This is the rear half of a tilting camera head for a small drone, 30,000 a year. Datum: the pivot, with x along it, y rearward and z up when the lens is level. The front half ends at y = 1.6, where the head is a drum 13.4 mm wide and 8.8 mm in radius, with a 6.8 mm laser tube centred at z = −7.4 and open behind. It has a hole for a 1.4 mm screw at x = 2.8, z = 5.8, and inner side walls at x = ±5.5; its lower corner beyond x = −4.2 is solid below z = −5.2. The camera's back lies at y = −2.6 and must be pressed forward; its flex, 4.2 mm wide, leaves rearward, centred at x = −1.85, and sweeps 60° each way. A 28-tooth, module 0.5 acetal pinion, 15 mm from the pivot with its teeth from x = −6.7 to −5.3, drives the head from 30° up to 90° down with up to 2.1 N at the teeth. It meets the head from 42° above to 78° below the rearward direction. A fixed rib reaches in to x = 5.4, 6.2 to 8 mm behind the pivot and 4.4 mm above it, and must stop the head just beyond both ends. The servo's face is 11.6 mm behind the pivot.

The gear decides the material. Making the teeth part of this half saves a piece, so the whole half is acetal. Against the pinion, which is acetal too, it wears faster than against nylon, but the load is light and the travel slow and short; a touch of grease will do. It is injection moulded, with a slide for the teeth.

At 15 mm centres the mating gear has 2 × 15 / 0.5 − 28 = 32 teeth. Only 13 are formed, enough for 120° of travel. They are 1.48 mm wide, of which 1.28 mm meets the pinion, so 2.1 N gives about 2.1 / (1.28 × 0.5 × 0.36) = 9 MPa at the root.

On the other rim a groove clears the fixed rib. Its lower end stops the head 4° past straight down; upward, the rib meets the front half at the seam. A 4.7 mm slot runs over the back, 66° up and down from the middle, so the flex stays flat as it sweeps. A 1.8 mm post beside it presses the camera forward. If it ended at y = −2.6 it would only touch the camera, and moulded slightly short it would leave a gap, so it has a 60° point that reaches 0.2 mm further and crushes as the screw closes the head. One screw, sunk in a counterbore, and a key inside the front half's wall join the halves, and a short round stub closes the part of the laser tube that stands out below the drum; above it the tube stays open to the inside.

The key stops this half from turning round its screw, but the wall beside it does so one way only. When the servo lifts the lens, up to 2.1 N at the teeth, 8.8 mm to the side of the screw, twists it the other way with 18 N mm, and with a key that ended at z = −4 only friction would resist. The key therefore reaches down to z = −5.1, 0.1 mm above the front half's solid corner, which stops it that way too.

The part in build123d (millimetres):

```python
"""Head back."""

from functools import cache
from math import acos, cos, hypot, pi, radians, sin, tan
from build123d import *

DRAFT = 0.7
WALL = 1.0
SIDES = (1, -1)
HEAD_TILT = 15
HEAD_HALF, HEAD_R, HEAD_FACE, HEAD_SEAM = 6.7, 8.8, 8.3, 1.6
RING_D = 6.6
RING_DROP = 7.4
MODULE = 0.5
SECTOR_TEETH = 32
BACKLASH = 0.05
MESH_RISE = 12
GEAR_WIDTH = 1.5
SECTOR_SPAN = range(-3, 10)  # teeth before and after the one in mesh
CAMERA_BACK = 2.6
HEAD_SIDE, HEAD_ROOM, HEAD_SCREW = 1.2, 4.2, (2.8, 5.8)
FLEX_WIDTH = 4.2
FLEX_PLAY = 0.25
FLEX_SLOT = (-HEAD_ROOM, FLEX_WIDTH + 2 * FLEX_PLAY - HEAD_ROOM, 3.2)  # its sides, and where it ends behind the pivot: 66 degrees each way, for the flex's 60
STOP_RIB, STOP_ANGLE = (5.4, 6.2, 8, 4.4), 64  # the rib's inner, front, rear and lower faces from the pivot, and where its groove ends
CLEAR_D = 1.6
COUNTERBORE_D = 3.1


def block(x0, x1, y0, y1, z0, z1, draft=DRAFT):
    """A box that runs from z0 up or down to z1, and narrows on its way by the draft, or by one draft in x and another in y."""
    leans = [2 * abs(z1 - z0) * tan(radians(angle)) for angle in (draft if isinstance(draft, tuple) else (draft, draft))]
    with BuildPart() as form:
        for z, (less_x, less_y) in ((z0, (0, 0)), (z1, leans)):
            with BuildSketch(Plane.XY.offset(z)):
                with Locations(((x0 + x1) / 2, (y0 + y1) / 2)):
                    Rectangle(abs(x1 - x0) - less_x, abs(y1 - y0) - less_y)
        loft(ruled=True)
    return form.part


def post(at, d, start, end, draft=DRAFT, plane=Plane.XY):
    """A round boss or pin on the plane's normal, of diameter d at start, narrowing toward end by the draft."""
    way = plane.z_dir * (1 if end > start else -1)
    foot, length = Plane(plane.from_local_coords((*at, start)), z_dir=way), abs(end - start)
    if not draft:
        return Solid.make_cylinder(d / 2, length, foot)
    return Solid.make_cone(d / 2, d / 2 - length * tan(radians(draft)), length, foot)


def paired(shape):
    """A feature of the left side together with its mirror image."""
    return [shape, shape.mirror(Plane.YZ)]


def tooth_outline(teeth, numbers, phase):
    """Points round the involute teeth with these numbers; tooth 0 stands at the angle phase."""
    pitch = MODULE * teeth / 2
    base, root, tip = pitch * cos(radians(20)), pitch - 1.25 * MODULE, pitch + MODULE
    involute = lambda r: tan(acos(min(base / r, 1))) - acos(min(base / r, 1))
    half = lambda r: (pi * MODULE / 2 - BACKLASH) / (2 * pitch) + involute(pitch) - involute(r)
    radii = (root, (root + pitch) / 2, pitch, (pitch + tip) / 2, tip)
    polar = lambda r, a: (r * cos(a), r * sin(a))
    return [[[polar(r, radians(phase) + 2 * pi * n / teeth + s * half(r)) for r in radii[::-s]] for s in (-1, 1)] for n in numbers]


def gear_face(plane, teeth, numbers, phase):
    """A gear's face on the plane; a sector is closed through its centre."""
    flanks = [flank for tooth in tooth_outline(teeth, numbers, phase) for flank in tooth]
    with BuildSketch(plane) as face:
        with BuildLine():
            for flank, following in zip(flanks, flanks[1:]):
                Line(flank[-1], following[0])
            for flank in flanks:
                Spline(flank)
            Polyline(flanks[-1][-1], *([] if len(numbers) == teeth else [(0, 0)]), flanks[0][0])
        make_face()
    return face.sketch


AHEAD = Plane.XZ  # its normal points where the nose does


def head_form(inset=0.0):
    """The drum with its flat face and square chin, drafted away from the seam."""
    r, face, half = HEAD_R - inset, HEAD_FACE - inset, HEAD_HALF - inset
    with BuildPart() as form:
        with BuildSketch(Plane.YZ) as profile:
            with BuildLine():
                brow = (-face, 0.6)
                ThreePointArc((0, -r), (r, 0), (0, r))
                Bezier((0, r), (-0.55 * face, r), (-face, 0.6 * r), brow)
                Polyline(brow, (-face, 0.15 - r), (0, -r))
            make_face()
            fillet(profile.vertices().group_by(Axis.X)[0].sort_by(Axis.Y)[0], 1.5 - inset)
        extrude(amount=half, both=True)
        with BuildSketch(Plane.XY.offset(-12)):
            lean = 12 * tan(radians(DRAFT))
            Polygon(*[(s * (half - 0.01 - less), y) for s in SIDES for less, y in ((lean, -12), (0, 0), (lean, 12))[::s]], align=None)
        extrude(amount=24, mode=Mode.INTERSECT)
        if not inset:
            fillet([e for e in form.edges() if abs(e.center().X) > half - 0.3 and e.bounding_box().size.X < 0.5 and not (abs(e.center().Y) < 0.01 and e.length > r)], 0.6)
    return form.part


def gear_relief(front):
    """The room beside the drum in which the sector's teeth and the pinion run."""
    with BuildPart() as form:
        with BuildSketch(Plane.YZ.offset(-HEAD_HALF - 1)):
            Polygon((front, -12), (12, -12), (12, 12), (HEAD_SEAM, 12), (HEAD_SEAM, 0), (front, 0), align=None)
            Circle(MODULE * (SECTOR_TEETH / 2 - 1.25), mode=Mode.SUBTRACT)
        extrude(amount=GEAR_WIDTH + 1.1)
    return form.part


def stop_groove():
    """The groove in the drum's left rim; its ends meet the frame's rib 4 degrees beyond the tilt's limits."""
    with BuildPart() as form:
        with BuildSketch(Plane.YZ.offset(STOP_RIB[0] - 0.3)):
            Polygon((0, 0), (12 / tan(radians(STOP_ANGLE)), -12), (12, -12), (12, 12), (0, 12), align=None)
            Circle(hypot(STOP_RIB[1], STOP_RIB[3]) - 0.3, mode=Mode.SUBTRACT)
        extrude(amount=3)
    return form.part


@cache
def make_head_back():
    at, (left, right, ends) = HEAD_SCREW, FLEX_SLOT
    with BuildPart() as room:
        add(head_form(WALL))
        add(paired(block(HEAD_ROOM, 10, -12, 12, -12, 12, 0)), mode=Mode.SUBTRACT)
        add(post(at, COUNTERBORE_D + 1.7, -HEAD_SEAM, -12, -DRAFT, AHEAD), mode=Mode.SUBTRACT)
    with BuildPart() as back:
        add(head_form())
        add(post((0, -RING_DROP), RING_D + 0.2, -HEAD_SEAM, -HEAD_SEAM - 1.2, 8, AHEAD))
        add([gear_relief(-2), stop_groove()], mode=Mode.SUBTRACT)
        extrude(gear_face(Plane.YZ.offset(0.12 - HEAD_HALF), SECTOR_TEETH, [-n for n in SECTOR_SPAN][::-1], MESH_RISE + HEAD_TILT), amount=GEAR_WIDTH - 0.02, dir=(1, 0, 0))
        add(block(-10, 10, -12, HEAD_SEAM, -12, 12, 0), mode=Mode.SUBTRACT)
        add(room.part, mode=Mode.SUBTRACT)
        add([post(at, COUNTERBORE_D, -HEAD_SEAM - WALL, -12, -DRAFT, AHEAD), post(at, CLEAR_D, 0, -12, 0, AHEAD)], mode=Mode.SUBTRACT)
        # The slot in which the flex lies flat, its width along the pivot, the post whose point crushes and presses the camera to its seat,
        # and the key, which bears on the front half's side wall one way and on its solid lower corner the other
        add(block(left, right, ends, 12, -12, 12, 0), mode=Mode.SUBTRACT)
        add([post((2.1, 0), 1.8, CAMERA_BACK - 0.6, 0.5 - HEAD_R, -DRAFT, AHEAD), post((2.1, 0), 1, CAMERA_BACK - 0.6, CAMERA_BACK + 0.2, 30, AHEAD)])
        add(block(HEAD_SIDE + 0.1 - HEAD_HALF, HEAD_SIDE + WALL + 0.1 - HEAD_HALF, -0.4, HEAD_SEAM, -5.1, 4, 0))
    return back.part


result = make_head_back()
```
